This part holds a motor and a rotor spindle in mesh, inside the end of a plastic arm that flexes. Datum: rotor axis, z = 0 at the arm's seam, x outward.

The motor hangs below z = 0 at x = -15.45. Its can is 20.4 mm across y, 15.4 across its flats, with a 6.15 pilot and M2 holes at y = ±6. It goes in with its 5.5 mm pinion already fitted. The gears tolerate 0.05 mm on the centres.

The spindle runs in two 3 x 6 x 2.5 bearings, with lower faces at z = 0.5 and -19.5. Lift of 2.7 N pulls the lower one up; at rest the rotor sits on the upper one. Torque is 0.039 N m, 0.08 at peak.

The arm offers two seats at (-3, ±16), z = 0, with 3.6 mm spigots 0.8 high and pilots for 2 mm screws. The lid's screw comes down at x = -22 and wants a seat at z = 7. A 27 mm wheel turns above z = 4.4. The motor gets hot. 120,000 yearly.

The centre distance is what counts, so motor and both bearings sit in one moulding and the arm can flex without touching the mesh. PA6-GF30 is stiff and stands the motor's heat.

A 2 mm plate lies on the arm's seats. Below it a cup 5 mm deep, with walls of 1.1 to 1.2, surrounds the can, and the motor screws up against the plate. The 6.2 mm hole centres the motor's pilot and lets the pinion through.

A 9 mm tower holds the bearings, 20 mm apart, in seats 0.04 under their size. The bore between them is 4.7 to 5.1, which leaves a shoulder above the lower bearing and another below the upper one. Lift and rest load therefore both push a bearing against a shoulder, never out of its seat.

Two wings reach the spigots, with ribs below against bending. A boss rises to z = 7 for the lid's screw, so the drive also ties the two halves of the arm together.

CAD program (build123d, mm):

```python
"""Drive carrier: motor cup, bearing tower and two wings in one moulding. The origin is on the rotor axis at the arm's seam, with x outward."""

import math
from build123d import *

WALL, DRAFT, RIB = 1.4, 0.6, 1.0
PLAY = 0.15  # a side, between mouldings
TOP_SCREW_X = -22
TOP_SEAT = 7
PILOT_D = 1.6
CLEAR_D = 2.3
BOSS_D = 4.4
EARS = ((-3, 16), (-3, -16))
SPIGOT_D, SPIGOT_H = 3.6, 0.8
EAR_R = 2.7
MODULE = 0.4
PINION_TEETH = 11
GEAR_TEETH = 66
MESH_PLAY = 0.05  # on the centres, for the tolerance of the mouldings
MOTOR_X = -MODULE * (PINION_TEETH + GEAR_TEETH) / 2 - MESH_PLAY
MOTOR_D = 20.4
MOTOR_FLATS = 15.4
MOTOR_PILOT = 6.15
MOTOR_SCREW_Y = 6
CARRIER_T, CUP_H, TOWER_D, TOWER_BORE = 2, 5, 9, 4.7
BEARING, BEARING_Z, BEARING_PRESS = (3, 6, 2.5), (0.5, -19.5), 0.04  # MR63
CENTRED_ON_TOP = (Align.CENTER, Align.CENTER, Align.MIN)
MOTOR_SCREWS = [(MOTOR_X, j * MOTOR_SCREW_Y) for j in (1, -1)]


def tan(degrees):
    return math.tan(math.radians(degrees))


def turned(points, angle=360):
    """The outline (r, z) revolved about Z, evenly to both sides of +X."""
    with BuildPart() as part:
        with BuildSketch(Plane.XZ.rotated((0, 0, -angle / 2))):
            Polygon(*points, align=None)
        revolve(axis=Axis.Z, revolution_arc=angle)
    return part.part


def pin(d, z0, z1, draft=DRAFT):
    """A round boss or core pin, d across at z0, that widens toward z1."""
    return turned([(0, z0), (d / 2, z0), (d / 2 + abs(z1 - z0) * tan(draft), z1), (0, z1)])


def socket(d, mouth, end, lead=0.3):
    """A drafted blind hole with a lead-in at its mouth."""
    way = math.copysign(1, end - mouth)
    return turned([(0, mouth), (d / 2 + lead, mouth), (d / 2, mouth + way * lead), (d / 2 - abs(end - mouth) * tan(DRAFT), end), (0, end)])


def tapered(sketch, z0, z1, draft=DRAFT):
    """The sketch at z0, extruded to z1 and narrowing on the way."""
    with BuildPart() as part:
        extrude(sketch, abs(z1 - z0), dir=(0, 0, 1), taper=draft)
    return Pos(0, 0, z0) * (part.part if z1 > z0 else part.part.mirror(Plane.XY))


def rib(x, y, length, angle, z0, z1, thick=RIB):
    """An upright rib about (x, y), from its root at z0 to its free edge at z1."""
    with BuildSketch() as plan:
        Rectangle(length, thick + 2 * abs(z1 - z0) * tan(DRAFT) * 0.8)
    return Pos(x, y) * Rot(0, 0, angle) * tapered(plan.sketch, z0, z1)


def can_plan(grow):
    """The flat-sided motor can."""
    with BuildSketch() as plan:
        Circle(MOTOR_D / 2 + grow)
        Rectangle(MOTOR_FLATS + 2 * grow, 2 * MOTOR_D, mode=Mode.INTERSECT)
    return plan.sketch


seat, (upper, lower), width = (BEARING[1] - BEARING_PRESS) / 2, BEARING_Z, BEARING[2]
ear_x, ear_y = EARS[0]
with BuildPart() as part:
    with BuildSketch():
        with Locations((MOTOR_X, 0)):
            add(can_plan(WALL + 0.1))
        wing = [(MOTOR_X + 2, MOTOR_D / 2), (ear_x - 1.5, ear_y + 2), (ear_x + 2.3, ear_y + 1), (TOWER_D / 2 + 1.5, 2.5)]
        Polygon(*[(x, -y) for x, y in wing], *wing[::-1], align=None)
        with Locations(*EARS):
            Circle(EAR_R + 0.2)
    extrude(amount=CARRIER_T)
    with Locations((MOTOR_X, 0)):
        add(tapered(can_plan(WALL), 0, -CUP_H))
    add([pin(TOWER_D, lower, 0), pin(TOWER_D, upper + width, CARRIER_T)])
    add([rib(-1, 0, 2 * ear_y - 8, 90, 0, -3), rib(-TOWER_D / 2 - 1, 0, 3, 0, 0, -CUP_H + 0.5)])
    with Locations((TOP_SCREW_X, 0)):
        add(pin(BOSS_D, TOP_SEAT, CARRIER_T))
        add(socket(PILOT_D, TOP_SEAT, 1.2), mode=Mode.SUBTRACT)
    with Locations((MOTOR_X, 0)):
        add(tapered(can_plan(2 * PLAY), -CUP_H - 0.5, 0, 1.5), mode=Mode.SUBTRACT)
        Cylinder(MOTOR_PILOT / 2 + 0.04, CARRIER_T, align=CENTRED_ON_TOP, mode=Mode.SUBTRACT)
    with Locations(*MOTOR_SCREWS, *EARS):
        Cylinder(CLEAR_D / 2, CARRIER_T, align=CENTRED_ON_TOP, mode=Mode.SUBTRACT)
    with Locations(*EARS):
        add(socket(SPIGOT_D + 2 * PLAY, 0, SPIGOT_H, 0.2), mode=Mode.SUBTRACT)
    add(turned([(0, lower), (seat + 0.3, lower), (seat, lower + 0.3), (seat, lower + width), (TOWER_BORE / 2 + 0.18, lower + width), (TOWER_BORE / 2, upper),
                (seat, upper), (seat, upper + width - 0.3), (seat + 0.3, upper + width), (0, upper + width)]), mode=Mode.SUBTRACT)  # seats for two MR63

result = part.part
```
